This top closes a centrifuge's rotor chamber and carries a hinged lid. Heights are from the seam with the housing, radii from the rotor axis.
- Housing: socket of radius 113.6, 10 deep, M3 screws 5 below the seam at right, rear and left.
- Rotor: top at 51; radius 56 at 49, 101 at -6, 105.2 at -15. Keep 5 mm clear.
- Tube holders with 27.5 mm rims leave at 45 degrees, crossing the axis at 74.
- Lid: 100 across, at height 70, where its 3 x 35 pin lies 68.5 behind the axis. Only the pin's middle 17.5 mm grips.
- Its barb, 5 wide, reaches to 56.7 in front of the axis, crest at 65. The tab that bears it is 9.4 wide and 1.6 thick, and hangs to 62.
- A 3 mm peg on it, at radius 47 front left, moves an 8 mm link 3.1 mm vertically. Guide the link at radius 101.7, by its 4.9 mm eye, whose underside moves between 5.9 and 9.
- Mains parts lie below. Wiped with ethanol. 20,000 a year.

The rotor narrows upward, so the cover is a 45 degree cone with a 3 mm wall, which leaves 8 mm of air. It is moulded in flame-retardant ABS, with side cores for the catch, the pin hole and the insert holes.

The opening is 84 mm across. A holder's 27.5 mm rim, leaving at 45 degrees, passes its lower edge with about 5 mm to spare.

Three hinge lugs, each 4 mm wide, lie within 17 mm, so all of them grip the grooved part of the pin. In front, a small hood forms a ledge 1.4 mm thick, and the barb reaches 0.8 mm under it. The cone is scooped out below to make room for the tab.

The link runs in a shallow groove between two ribs and slides on a moulded post. The peg enters through a 4.4 mm hole. The spigot is thin, so a thicker rib behind each screw holds a brass insert.

The model, in CadQuery:

```python
"""Cover. Heights here count from the bench, so the seam lies at 147; z is the rotor's axis, and the front lies toward -y."""

from math import cos, radians, sin, sqrt, tan
import cadquery as cq

BODY_R, RIM_Z = 117, 36  # the housing's lower rim
TOP_R, TOP_Z = 51, 217  # where the 45 degree cone meets the top
WALL, DRAFT, SHOULDER_R, EDGE_R = 3, 1, 14, 4
SEAM_Z = 147  # seam with the housing, just under the shoulder
LAP = 10
LAP_R = 113.6
LAP_PLAY = 0.2
INSERT_D, INSERT_L = 4, 4
OPENING_R, LIP_Z = 42, 206
CATCH_W, CATCH_Y, CATCH_Z = 13, -59.5, 214.2  # hood over the lid's barb
LEDGE_W, LEDGE_Y, LEDGE_Z, SCOOP_Z, SCOOP_DEPTH = 10, -57.5, 212.8, 204.5, 1.8
BLOCK_W, BLOCK_Y = 35, 64  # hinge block
PIN_D, PIN_Y, LUG_X, LUG_W, LUG_R = 3, 68.5, 6.5, 4, 4  # three lugs, all on the pin's grooved middle half
SCREW_ANGLES = (90, 180, 270)
POST_D, PILOT_D = 4.5, 1.7  # for tapping screws of 2.2
LINK_ANGLE, PEG_AT, PEG_D = 220, 47, 3
LINK_W = 8
LINK_PLAY = 0.3
LINK_OVER = 0.6
GROOVE, GROOVE_END, GUIDE_AT = 1.1, 108, 68  # it lies in a groove that runs out down the cone, between two ribs
LINK_POST = 101.7
LINK_EYE_Z = 153.5
LEAN = tan(radians(DRAFT))
CEILING = TOP_R + TOP_Z - WALL * sqrt(2)  # radius plus height, inside the cone
EAR_ANGLES = [angle - 90 for angle in SCREW_ANGLES]
GROOVE_LINE = [(CEILING - TOP_Z + WALL + GROOVE, TOP_Z - WALL), (GROOVE_END, CEILING - GROOVE_END)]


def around(tool, angles):
    return cq.Workplane().newObject([tool.val().rotate((0, 0, 0), (0, 0, 1), angle) for angle in angles])


def drum(inset):
    """The housing's outer shape, or the shape that lies inset inside it."""
    foot, top = BODY_R - inset, (TOP_R - inset * tan(radians(22.5)), TOP_Z - inset)
    rise = (sum(top) - foot - RIM_Z) / (1 - LEAN)
    x, z = foot - rise * LEAN, RIM_Z + rise
    # from each corner to the ends of its fillet
    shoulder = (SHOULDER_R - inset) * tan(radians((45 - DRAFT) / 2))
    edge = (EDGE_R - inset) * tan(radians(22.5))
    return (
        cq.Workplane("XZ")
        .moveTo(0, RIM_Z)
        .lineTo(foot, RIM_Z)
        .lineTo(x + shoulder * sin(radians(DRAFT)), z - shoulder * cos(radians(DRAFT)))
        .tangentArcPoint((x - shoulder / sqrt(2), z + shoulder / sqrt(2)), relative=False)
        .lineTo(top[0] + edge / sqrt(2), top[1] - edge / sqrt(2))
        .tangentArcPoint((top[0] - edge, top[1]), relative=False)
        .lineTo(0, top[1])
        .close()
        .revolve(360, (0, 0, 0), (0, 1, 0))
    )


def block(width, y0, y1, top, height=20):
    """A drafted block that hangs from the height top."""
    depth, spread = abs(y1 - y0), 2 * height * LEAN
    return (
        cq.Workplane(origin=(0, (y0 + y1) / 2, top - height))
        .rect(width + spread, depth + spread)
        .workplane(offset=height)
        .rect(width, depth)
        .loft()
    )


def rib(width, depth, height):
    """It reaches from its origin toward +x, and thickens upward."""
    spread = 2 * height * tan(radians(DRAFT / 2))
    return (
        cq.Workplane(origin=(depth / 2, 0, 0))
        .rect(depth, width)
        .workplane(offset=height)
        .rect(depth + spread, width + spread)
        .loft()
    )


def post(diameter, height):
    """It thickens upward."""
    return cq.Workplane(obj=cq.Solid.makeCone(diameter / 2, (diameter + height * LEAN) / 2, height))


def cover_room():
    room = drum(WALL).union(block(BLOCK_W - 2 * WALL, OPENING_R, BLOCK_Y - WALL, TOP_Z - WALL))
    ear = rib(2 * INSERT_D, 2 * WALL, 2 * LAP).translate((LAP_R - INSERT_L - 0.5, 0, SEAM_Z - LAP))
    room = room.cut(around(ear, EAR_ANGLES))
    # the link's groove, guide ribs and post
    groove = (
        cq.Workplane("XZ")
        .polyline([(PEG_AT, SEAM_Z), *GROOVE_LINE[::-1], (PEG_AT, TOP_Z - WALL)])
        .close()
        .extrude(LINK_W / 2 + LINK_PLAY, both=True)
    )
    room = room.union(around(groove, [LINK_ANGLE]))
    for side in (-1, 1):
        guide = (
            cq.Workplane("XZ", origin=(GUIDE_AT, side * (LINK_W / 2 + LINK_PLAY + 0.75), CEILING - GUIDE_AT))
            .polyline([(-3, 4), (-2.9, -1.5), (2.9, -7.5), (3, -2)])
            .close()
            .extrude(0.75, both=True)
        )
        room = room.cut(around(guide, [LINK_ANGLE]))
    link_post = post(POST_D, 15).cut(post(PILOT_D, 7.5)).translate((LINK_POST, 0, LINK_EYE_Z - LINK_OVER))
    return room.cut(around(link_post, [LINK_ANGLE]))


# under the catch, sunk a little into the cone
cone = SCOOP_DEPTH - TOP_R - TOP_Z
scoop = (
    cq.Workplane("YZ")
    .polyline([(cone + LEDGE_Z, LEDGE_Z), (cone + SCOOP_Z, SCOOP_Z), (-70, SCOOP_Z - 0.1), (-70, TOP_Z),
               (LEDGE_Y, TOP_Z), (LEDGE_Y, LEDGE_Z)])
    .close()
    .extrude(LEDGE_W / 2, both=True)
)

lug = block(LUG_W - 2 * LUG_R * LEAN, 0, 2 * PIN_Y, TOP_Z + LUG_R, 30)
lugs = (
    cq.Workplane("YZ")
    .moveTo(BLOCK_Y - 1, TOP_Z - 24)
    .lineTo(PIN_Y + LUG_R + 24 * LEAN, TOP_Z - 24)
    .lineTo(PIN_Y + LUG_R, TOP_Z)
    .threePointArc((PIN_Y, TOP_Z + LUG_R), (PIN_Y - LUG_R, TOP_Z))
    .lineTo(BLOCK_Y - 1, TOP_Z)
    .close()
    .extrude(LUG_X + LUG_W, both=True)
    .intersect(lug.union(lug.translate((-LUG_X, 0, 0))).union(lug.translate((LUG_X, 0, 0))))
)

cover = (
    drum(0)
    .union(block(CATCH_W, -OPENING_R, CATCH_Y, CATCH_Z))
    .union(block(BLOCK_W, OPENING_R, BLOCK_Y, TOP_Z))
    .union(lugs)
    .cut(cq.Workplane().box(3 * BODY_R, 3 * BODY_R, SEAM_Z, centered=(True, True, False)))
    .union(post(2 * (LAP_R - LAP_PLAY), LAP).translate((0, 0, SEAM_Z - LAP + LAP_PLAY)))
    .cut(cover_room())
    .cut(scoop)
)
lip_at = cq.Vector(0, 0, LIP_Z)
cover = (
    cover
    .union(cq.Workplane(obj=cq.Solid.makeCone(OPENING_R + WALL - 0.6, OPENING_R + WALL - 0.4, TOP_Z - 1 - LIP_Z, lip_at)))
    .cut(cq.Workplane(obj=cq.Solid.makeCone(OPENING_R, OPENING_R + 0.2, TOP_Z - LIP_Z, lip_at)))
)
mouth = cq.selectors.BoxSelector(
    (-OPENING_R - 1, -OPENING_R - 1, TOP_Z - 0.1), (OPENING_R + 1, OPENING_R + 1, TOP_Z + 0.1), boundingbox=True
)
cover = cover.edges(mouth).fillet(2)

# hinge pin, lid peg and inserts
pin = cq.Workplane("YZ").center(PIN_Y, TOP_Z).circle(PIN_D / 2).extrude(BLOCK_W / 2, both=True)
peg = cq.Workplane(origin=(PEG_AT, 0, TOP_Z)).circle(PEG_D / 2 + 0.7).extrude(-WALL)
bore = (
    cq.Workplane("YZ", origin=(LAP_R - 0.02, 0, SEAM_Z - LAP / 2))
    .circle(INSERT_D / 2)
    .extrude(-(INSERT_L + 1))
)
cover = cover.cut(pin).cut(around(peg, [LINK_ANGLE])).cut(around(bore, EAR_ANGLES))

result = cover
```
